One shaft links a servo's output gear to its angle sensor and serves as the output's lower bearing. Heights are from the top of the nylon deck.

- Deck: 1.5 mm bore, from -2.0 to 0.
- Sensor rotor: from -5.4 to -2.6, slot 1.0 mm across its flats. It floats and must carry no load; keep 0.4 mm free above it. It turns 105° to each side of its middle.
- Output gear: underside at 3.9, with a slot 2.5 mm deep, 0.98 mm across flats and 1.45 mm across its round sides. Its angle must match the sensor's without any setting.
- Between them a loose gear with a 1.5 mm bore runs from 0.5 to 3.85.
- A neighbouring wheel comes within 1.45 mm of the axis from 0.15 upward.

A push on the horn has to end in the deck. At stall the deck bearing takes up to 30 N sideways. 200,000 a year, greased.

Both ends get the same pair of flats, 1.0 mm across and 2.3 mm long, ground in one holding. That ties the sensor's angle to the gear's with nothing to adjust. The flats would also fit half a turn out, but the sensor can't turn that far from its middle, so it is fitted with the output at mid travel. The upper flats are a light press in the gear, and their steps stop it at the right height. The lower ones slide in the rotor, and their steps stay 0.4 mm above it.

In between, the shaft is 1.47 mm, which gives 0.03 mm of play in the deck and in the loose gear. A collar, 2.4 mm across and 0.4 mm thick, carries a push into the deck and holds up the loose gear. It clears the neighbouring wheel by 0.25 mm.

The weakest section is at the upper flats. There 30 N on a 5 mm lever is 150 N mm, about 720 MPa, so I choose 420 stainless, hardened. Upsetting the collar on the header saves turning the whole shaft down from 2.4 mm bar. The journals are ground after hardening.

The part in CadQuery (millimetres):

```python
"""Sensor shaft. Axle of the third gear, and lower journal and thrust collar of the output, which is pressed on its upper flats as far as their steps.

The lower flats slide in the potentiometer's rotor.

Origin in the middle of the lower end, 4.5 mm below the deck's top. DECK and the names in _Z are heights above the underside of the servo's case."""

import cadquery as cq

DECK = 15.5
DECK_T = 1.2
UNDER_DECK = DECK - DECK_T
END_PLAY = 0.05
RUN_PLAY = 0.03
SENSOR_BORE = 1.5
THRUST_D, THRUST_T = 2.4, 0.4  # the sensor shaft's collar, which puts a push on the horn into the deck
STAND_OFF, WHEEL_T, PINION_L = 0.75, 0.8, 1.8
CLUSTER_H = STAND_OFF + WHEEL_T + PINION_L
TRAIN_Z = DECK + END_PLAY
THIRD_Z = TRAIN_Z + THRUST_T + END_PLAY
OUTPUT_Z = THIRD_Z + CLUSTER_H + END_PLAY
FLATS, FLATS_L, SHAFT_CHAMFER = 1, 2.3, 0.25
SENSOR_D = SENSOR_BORE - RUN_PLAY
POT_H = 4.2
POT_FLOOR = 1.1
POT_ROTOR_H = 1.7
SHOULDER_GAP = 0.4
POT_Z = UNDER_DECK - POT_H
SENSOR_Z = POT_Z + POT_FLOOR + POT_ROTOR_H + SHOULDER_GAP - FLATS_L
SENSOR_L = OUTPUT_Z + FLATS_L - SENSOR_Z

shaft = cq.Workplane("XY").circle(SENSOR_D / 2).extrude(SENSOR_L)
shaft = shaft.edges("%CIRCLE").chamfer(SHAFT_CHAMFER)
collar = cq.Workplane("XY", origin=(0, 0, TRAIN_Z - SENSOR_Z)).circle(THRUST_D / 2).extrude(THRUST_T)
shaft = shaft.union(collar)
for z in (0, SENSOR_L - FLATS_L):
    flats = (
        cq.Workplane("XY", origin=(0, 0, z))
        .rarray(1, FLATS + SENSOR_D, 1, 2)
        .rect(SENSOR_D, SENSOR_D)
        .extrude(FLATS_L)
    )
    shaft = shaft.cut(flats)

result = shaft
```
